Air leaves and enters a vacuum chamber through a ball valve on its roof. Design the fitting that carries the valve. Heights are from the roof's outer face.

- The roof is 4.76 mm mild steel with a 27.4 mm hole. The fitting goes in from inside.
- The valve has a G1/2 female port, 12.5 mm deep, and is 26 mm across flats. It seals on a copper washer, 21 x 26 x 1.5 mm, and must not grind on the roof as it is screwed down.
- The way through must be at least as open as a 12 mm bore.
- When the chamber is vented, air rushes in at full atmospheric pressure. Open cups stand directly below and must not be blown on.
- Loads pass 35 mm below the roof's outer face, so nothing may hang lower.
- Bare threads, resin vapour; 100 a year.

Venting decides the lower end. A straight bore would blow into the cups, so the 14 mm bore stops 3 mm short of the bottom. A 12.5 mm cross hole lets the air out to both sides along the roof. Its two mouths total 245 mm² against the bore's 154, so they don't throttle the flow.

This end is 31 mm in diameter, wider than the roof's hole. It seats against the plate from inside, where it is welded, and hangs about 28 mm below the roof's outer face.

A 27 mm spigot fills the hole and stands 1 mm above the roof. The washer lies on it, and together they hold the valve 2.5 mm clear. A 20.8 mm land centres the washer. Above a relief, the G1/2 thread ends 13 mm over the shoulder and so goes 11.5 mm into the port, short of its bottom.

Everything is turned from 304 bar, which needs no paint on its threads, and the cross hole is drilled in a jig.

The part in FreeCAD (millimetres):

```python
"""Valve nipple. The origin is on the shoulder that the valve's washer lies on."""

import FreeCAD as App
import Part
from FreeCAD import Vector

WALL = 4.76
THREAD_LEAD = 1.2
G12 = 20.96
NIPPLE_HEIGHT, NIPPLE_BORE, NIPPLE_NECK, NIPPLE_RELIEF = 13, 14, 18.2, 3  # goes 11.5 into the valve
NIPPLE_SPIGOT, NIPPLE_SHOULDER, NIPPLE_LAND_D, NIPPLE_LAND = 27, 1, 20.8, 1  # the washer's seat lifts the valve off the roof
DIFFUSER_D, DIFFUSER_LENGTH, DIFFUSER_END, DIFFUSER_HOLE = 31, 23, 3, 12.5  # turns vented air along the roof, off the cups
DIFFUSER_TOP = -NIPPLE_SHOULDER - WALL
DIFFUSER_Z = DIFFUSER_TOP - 13
DIFFUSER_BOTTOM = DIFFUSER_TOP - DIFFUSER_LENGTH

land = Part.makeCylinder(NIPPLE_LAND_D / 2, NIPPLE_LAND)
neck = Part.makeCylinder(NIPPLE_NECK / 2, NIPPLE_LAND + NIPPLE_RELIEF)

thread_z = NIPPLE_LAND + NIPPLE_RELIEF
thread = Part.makeCylinder(G12 / 2, NIPPLE_HEIGHT - thread_z, Vector(0, 0, thread_z))
top_edges = [e for e in thread.Edges if e.CenterOfMass.z > NIPPLE_HEIGHT - 0.01]
thread = thread.makeChamfer(THREAD_LEAD, top_edges)

spigot = Part.makeCylinder(NIPPLE_SPIGOT / 2, -DIFFUSER_TOP, Vector(0, 0, DIFFUSER_TOP))
diffuser = Part.makeCylinder(DIFFUSER_D / 2, DIFFUSER_LENGTH, Vector(0, 0, DIFFUSER_BOTTOM))
nipple = land.multiFuse([neck, thread, spigot, diffuser]).removeSplitter()

bore_z = DIFFUSER_BOTTOM + DIFFUSER_END
bore = Part.makeCylinder(NIPPLE_BORE / 2, NIPPLE_HEIGHT - bore_z, Vector(0, 0, bore_z))
cross_hole = Part.makeCylinder(
    DIFFUSER_HOLE / 2, 2 * DIFFUSER_D, Vector(-DIFFUSER_D, 0, DIFFUSER_Z), Vector(1, 0, 0)
)
nipple = nipple.cut(bore).cut(cross_hole)

result = nipple
Part.show(result)
```
